Between thigh and shank of a small robot sits a short link with two parallel knee axes 35 mm apart, each bending from -15 to 75 degrees; 40 links a year are wanted. From the leg's middle plane, 15.2 mm above the servos' bottoms, both splines end at 27.7 mm on one side, where 2.5 mm thick single-arm horns go on from outside (15.5 long, 6 mm head radius, screws at 7.5 and 12, with 8.8 mm hubs that reach in over the splines to 24.2), and on the other side the pivot faces are at 20.8 and 8.8 mm bushes have the undersides of their 11 mm flanges at 28. The servo ends sweep 13.8 mm round their axes, and the plates that carry the pivots have a straight edge toward the link's middle, 11.3 mm from the axis, that runs on to the front. The servos' leads come out at the back 11.2 mm from the middle plane on the bush side, and the link bears 60 N on landing and 0.98 N m from a stalled servo.

An H gives a fork at each end with one bar between them. It is printed in PLA, flat on the bed, so that the layers run along both side plates and the bar.

The opening is 49 mm, just over the 48.5 from spline to pivot face, so each servo slides in and shifts onto its spline. The side plates are 8 mm thick and 18 wide. Both horns point to the middle, where their tips end 4 mm apart. Each is gripped by six crush ribs in a pocket 0.3 mm clear, since a printed pocket alone would fit loosely or not at all.

The bar is 6 mm thick. That leaves 14.5 mm from its face to each axis, and the servo ends need 13.8. The pivot plates need more, 14.1: at -15 degrees the bar's front edge passes theirs with 0.4 mm to spare. An 8 mm notch in its back, in line with the leads, gives them a way out when the knee is bent.

The bores are reamed in pairs and the horn screws' pilots drilled in the same jig.

The model, in CadQuery:

```python
"""Knee link."""

import math
import cadquery as cq

LEAD_IN, EDGE = 0.4, 0.8  # chamfers at the mouths of seats, and on outer edges
SPLINE_TOP = 42.9
GROMMET_Z = 4
HORN_R = 6
HORN_TIP = 3.2
HORN_T = 2.5
HORN_Z = SPLINE_TOP
HORN_PLAY, RIB_BITE, RIB_RAMP = 0.3, 0.25, 0.8
RIB_PLACES, RIB_ANGLE = (2.5, 6), 135  # on each flank, from the tip; on each side of the head
SHORT_HORN, SHORT_HORN_HOLES = 15.5, (7.5, 12)
PILOT = {1.7: 1.3, 2: 1.6, 2.2: 1.7, 2.9: 2.3, 3: 2.3}
FORK_MID, FORK_IN, FORK_OUT = 15.2, 24.5, 32.5  # FORK_MID: above the servo's bottom
HORN_POCKET, FLANGE_POCKET = FORK_MID + FORK_OUT - HORN_Z, 5.2
BORE_D = 9
BUSH_FLANGE_D = 11
FLANGE_POCKET_D = BUSH_FLANGE_D + 0.8  # its roof is printed on support
KNEE = 35
KNEE_W, KNEE_BAR = 18, 6
KNEE_NOTCH = 8  # in the back of the bar: the way of both leads when the knee is bent


def horn_slope(length):
    return math.asin((HORN_R - HORN_TIP) / length)


def horn_outline(length, grow=0):
    """A single-arm horn along +x."""
    r, end = HORN_R + grow, length + grow
    slope = horn_slope(length)
    x, y = r * math.sin(slope), r * math.cos(slope)
    tip = y - (end - x) * math.tan(slope)
    return (
        cq.Sketch()
        .arc((x, y), (-r, 0.0), (x, -y))
        .segment((end, -tip))
        .segment((end, tip))
        .close()
        .assemble()
        .vertices(">X")
        .fillet(1.2 + grow)
    )


def crush_ribs(length):
    """Ridges of 90 degrees round a horn's pocket, whose floor is z = 0; each starts with a ramp."""
    high = HORN_PLAY + RIB_BITE
    ridge = cq.Workplane("XY").polyline([(-high, 0), (0, -high), (high, 0)]).close().extrude(HORN_POCKET)
    rib = (
        cq.Workplane("YZ")
        .workplane(offset=-high)
        .polyline([(0, 0), (0, HORN_T + RIB_RAMP), (-high, HORN_T - RIB_RAMP), (-high, 0)])
        .close()
        .extrude(2 * high)
        .intersect(ridge)
    )
    flank = -math.degrees(horn_slope(length))
    places = [(length - back, flank) for back in RIB_PLACES] + [(0, RIB_ANGLE - 90)]
    side = [
        rib.translate((x, HORN_R + HORN_PLAY, 0)).rotate((0, 0, 0), (0, 0, 1), angle)
        for x, angle in places
    ]
    return side + [rib.mirror("XZ") for rib in side]


def fork_seat(length=0, screws=()):
    """The space of bore, flange pocket and horn pocket in one arm of a fork; the arm's outside is z = 0, with x toward the horn's tip."""
    thickness = FORK_OUT - FORK_IN
    pocket_r, bore_r = FLANGE_POCKET_D / 2, BORE_D / 2
    bore = (
        cq.Workplane("XZ")
        .polyline([
            (0, 0),
            (pocket_r + LEAD_IN, 0),
            (pocket_r, -LEAD_IN),
            (pocket_r, -FLANGE_POCKET),
            (bore_r + LEAD_IN, -FLANGE_POCKET),
            (bore_r, -FLANGE_POCKET - LEAD_IN),
            (bore_r, -thickness),
            (0, -thickness),
        ])
        .close()
        .revolve(360, (0, 0, 0), (0, 1, 0))
    )
    if not length:
        return bore

    outline = horn_outline(length, HORN_PLAY)
    mouth = (
        cq.Workplane("XY")
        .placeSketch(
            horn_outline(length, HORN_PLAY + LEAD_IN),
            outline.moved(cq.Location(cq.Vector(0, 0, -2 * LEAD_IN))),
        )
        .loft()
    )
    seat = cq.Workplane("XY").placeSketch(outline).extrude(-HORN_POCKET).union(mouth).union(bore)
    for rib in crush_ribs(length):
        seat = seat.cut(rib.translate((0, 0, -HORN_POCKET)))
    pilots = (
        cq.Workplane("XY")
        .pushPoints([(r, 0) for r in screws])
        .circle(PILOT[1.7] / 2)
        .extrude(-thickness)
    )
    return seat.union(pilots)


def make_knee_link():
    """An H between the two knee axes, which lie along x; the horns are on the +x side."""
    link = (
        cq.Workplane("YZ")
        .workplane(offset=-FORK_OUT)
        .slot2D(KNEE + KNEE_W, KNEE_W, 90)
        .extrude(2 * FORK_OUT)
        .faces("<X or >X")
        .edges()
        .chamfer(EDGE)
    )
    gap = cq.Workplane("XY").box(2 * FORK_IN, 2 * KNEE_W, KNEE - KNEE_BAR / 2).edges("|Y").fillet(1.5)
    for s in (-1, 1):
        link = link.cut(gap.translate((0, 0, s * (KNEE + KNEE_BAR / 2) / 2)))
    notch = cq.Workplane("XY").box(KNEE_NOTCH, KNEE_W, 2 * KNEE_BAR).edges("|Z").fillet(2)
    link = link.cut(notch.translate((GROMMET_Z - FORK_MID, KNEE_W / 2, 0)))

    horn_seat = fork_seat(SHORT_HORN, SHORT_HORN_HOLES).val()
    plain_seat = fork_seat().val()
    for s in (-1, 1):
        for side, seat in ((1, horn_seat), (-1, plain_seat)):
            face = cq.Plane(origin=(side * FORK_OUT, 0, s * KNEE / 2), xDir=(0, 0, -s), normal=(side, 0, 0))
            link = link.cut(cq.Workplane(obj=seat.moved(face.location)))
    return link


result = make_knee_link()
```
